An actuator opens each side of a bucket, and its rod end needs a pin. Two a year.

Starting from the outer face of the bucket's lever, the pin passes 4 mm of lever, 14.5 mm of fork cheek, a 15 mm gap with the actuator's 14 mm wide eye in it, and a last cheek 6 mm thick. All the holes are 8 mm.

The actuator holds up to 1,000 N. The pin goes in from outside and must come out in the pits with simple tools. When the bucket is fully open, the edge of a fixed plate comes within 14 mm of the pin's axis just outside the lever. Inboard there is room for about 10 mm beyond the last cheek. Wet cleaning follows every run.

The eye loads the pin in the middle of a fork, in double shear, so bending decides. With the supports 3 mm inside each cheek, 1,000 x 21 / 4 gives 5.3 N·m at most. On a 7.96 mm pin that is about 106 MPa, less than half the yield of 303 stainless, which also stands the washing.

I turn it from hexagon bar, so the head is simply bar left standing: 12 mm across flats and 4 high. Its corners reach about 7 mm from the axis and clear the fixed plate. A spanner can hold it while the clip goes on.

The shank is 0.04 under its holes, to slide in by hand. The lever and fork add up to 39.5 mm, and the groove for a 6 mm E-clip starts at 40, which leaves 0.5 of end play for grit. The tip ends 3.3 mm past that, with a small chamfer. No load runs through the groove.

The model, in OpenSCAD:

```openscad
// Lever stud.

$fn = 96;
eps = 0.01;

PLATE = 4;
THICK_PLATE = 6;
EYE_D = 8;
BUCKET_Y = 225;
CLAM_ACTUATOR_Y = 203;
CLAM_FIT = 0.04;  // what comes off the shank
CLAM_FLOAT = 0.5;  // play at the clip and at each side of the eye
STUD_FLATS = 12;
STUD_HEAD = 4;
LUG = 14;

CLAM_GAP = LUG + 2 * CLAM_FLOAT;  // for the actuator's eyes
CLAM_INSIDE = CLAM_ACTUATOR_Y - CLAM_GAP / 2 - THICK_PLATE;  // from the bucket's middle to the inner face of the fork's last cheek
FLANGE_Y = CLAM_INSIDE - CLAM_FLOAT;
LEVER_STUD_Y = BUCKET_Y + PLATE;

corners = STUD_FLATS / cos(30);
pin = EYE_D - CLAM_FIT;

// Hexagon head below z = 0, its corners chamfered at the underside
module hex_head(d, height, chamfer) {
    r = d / 2 + 0.5;
    intersection() {
        translate([0, 0, -height])
            cylinder(d = d, h = height, $fn = 6);
        rotate_extrude()
            polygon([
                [0, -height - eps],
                [r - chamfer - eps, -height - eps],
                [r, -height + chamfer],
                [r, eps],
                [0, eps]
            ]);
    }
}

// Pin from the head's underside, z = 0, to the tip; an E-clip sits at z = length.
module grooved_pin(d, length, groove, width, chamfer = 0.6) {
    tip = length + width + 2.5;
    rotate_extrude()
        polygon([
            [0, -eps],
            [d / 2, -eps],
            [d / 2, length],
            [groove / 2, length],
            [groove / 2, length + width],
            [d / 2, length + width],
            [d / 2, tip - chamfer],
            [d / 2 - chamfer, tip],
            [0, tip]
        ]);
}

union() {
    hex_head(corners, STUD_HEAD, 1.3);
    grooved_pin(pin, LEVER_STUD_Y - FLANGE_Y, 6, 0.8);
}
```
